Our snap-together insect needs a back: a flat piece over its motor box that a child can also build on. It sits on two upright pegs 28 mm apart, at its front end. The pegs are 6.8 mm across, and their 7.6 mm beads catch on an edge 5 mm above the plate's underside. Take the line through the pegs as datum.

The piece should reach at least 55 mm behind that line. The motor box lies 7 mm below it and doesn't support it. Beams on both sides leave 42.0 mm between them. Other pieces of the range must plug in from either face: 7 mm holes on a 14 mm square grid, 7 mm thick, with a 9 mm recess 2 mm deep at each mouth. Children will pick up the whole 270 g toy by the far end. 100,000 a year.

Between the beams there is room for three columns of holes, and five rows reach back far enough: the last row is 56 mm behind the pegs and the edge 63 mm. At 41.8 mm wide the plate just clears the beams.

A solid slab 7 mm thick would sink and cool slowly. Instead I put a 1.2 mm web at mid-height, with a 1.2 mm rim, a ring round each hole and 1.1 mm ribs between the rings. Both faces are alike and drafted 1 degree, so it moulds in ABS with a straight pull and the child can use it either way up.

Lifting the toy by the last row puts 2.65 N × 49 mm = 130 N mm on the section just behind the pegs' row, midway to the next. Two rims and three ribs carry it there at about 3 MPa, which is little for ABS. The corners are rounded about the outer holes.

The part in CadQuery (millimetres):

```python
"""Back plate, about its own middle: the line through the pegs is at y = -28, the far end toward +y, the underside at z = -3.5."""

import math
import cadquery as cq

PITCH = 14
THICK = PITCH / 2
HALF = 6.9  # from an outer hole to the plate's edge
HOLE_D = 7
MOUTH_D = 9  # the recess at each end of a hole takes the peg's bead
CATCH = 5  # from a face to the edge that the bead catches
RING_D = 11.4
RIM = 1.2
RIB = 1.1
WEB = 1.2
POCKET_R = 0.55
EDGE_R = 0.4
DRAFT = 1


def kit_hole():
    """The kit's hole along z: a land in the middle, and a recess with a sloping floor at each mouth."""
    land = CATCH - THICK / 2
    upper = [(HOLE_D / 2, land), (MOUTH_D / 2 - 0.05, land + 0.3), (MOUTH_D / 2, THICK / 2 + 0.1), (0, THICK / 2 + 0.1)]
    lower = [(r, -z) for r, z in reversed(upper)]
    return cq.Workplane("XZ").polyline(lower + upper).close().revolve(360, (0, 0), (0, 1))


def beside_ring(y):
    """From the middle between two holes to the ring, at y from the line through them, less the corner radius."""
    return PITCH / 2 - math.sqrt((RING_D / 2 + POCKET_R) ** 2 - y**2)


def pocket(profile):
    """A drafted pocket in the upper face, with round corners."""
    return (
        profile.offset2D(POCKET_R, "arc")
        .extrude((THICK - WEB) / 2, taper=DRAFT)
        .mirror("XY")
        .val()
    )


columns = 3
rows = 5

rib_side = RIB / 2 + POCKET_R
rim_side = HALF - RIM - POCKET_R
x_rib = beside_ring(rib_side)
x_rim = beside_ring(rim_side)

# between four holes
a = PITCH / 2 - rib_side
m = PITCH / 2 - (RING_D / 2 + POCKET_R) / math.sqrt(2)
inner_pocket = pocket(
    cq.Workplane("XY", origin=(0, 0, -THICK / 2))
    .moveTo(-x_rib, -a)
    .lineTo(x_rib, -a)
    .threePointArc((m, -m), (a, -x_rib))
    .lineTo(a, x_rib)
    .threePointArc((m, m), (x_rib, a))
    .lineTo(-x_rib, a)
    .threePointArc((-m, m), (-a, x_rib))
    .lineTo(-a, -x_rib)
    .threePointArc((-m, -m), (-x_rib, -a))
    .close()
)

# between two outer holes and the rim, which is toward +y
y_mid = (rib_side + rim_side) / 2
x_mid = beside_ring(y_mid)
rim_pocket = pocket(
    cq.Workplane("XY", origin=(0, 0, -THICK / 2))
    .moveTo(-x_rib, rib_side)
    .lineTo(x_rib, rib_side)
    .threePointArc((x_mid, y_mid), (x_rim, rim_side))
    .lineTo(-x_rim, rim_side)
    .threePointArc((-x_mid, y_mid), (-x_rib, rib_side))
    .close()
)

x_outer = (columns - 1) / 2 * PITCH
y_outer = (rows - 1) / 2 * PITCH
rim_places = []
for i in range(columns - 1):
    x = (i + 0.5) * PITCH - x_outer
    rim_places += [(x, y_outer, 0), (x, -y_outer, 180)]
for k in range(rows - 1):
    y = (k + 0.5) * PITCH - y_outer
    rim_places += [(x_outer, y, -90), (-x_outer, y, 90)]

inner_pockets = (
    cq.Workplane("XY")
    .rarray(PITCH, PITCH, columns - 1, rows - 1)
    .eachpoint(lambda loc: inner_pocket.moved(loc))
)
rim_pockets = cq.Workplane("XY").newObject(
    [rim_pocket.moved(cq.Location((x, y, 0), (0, 0, 1), angle)) for x, y, angle in rim_places]
)

hole = kit_hole().val()
holes = cq.Workplane("XY").rarray(PITCH, PITCH, columns, rows).eachpoint(lambda loc: hole.moved(loc))

outline = cq.Sketch().rect(2 * (x_outer + HALF), 2 * (y_outer + HALF)).vertices().fillet(HALF).reset()

# rim, rings and ribs on a middle web, drafted both ways
result = (
    cq.Workplane("XY")
    .placeSketch(outline)
    .extrude(THICK / 2, taper=DRAFT)
    .faces(">Z")
    .edges()
    .fillet(EDGE_R)
    .cut(inner_pockets)
    .cut(rim_pockets)
    .mirror("XY", union=True)
    .cut(holes)
)
```
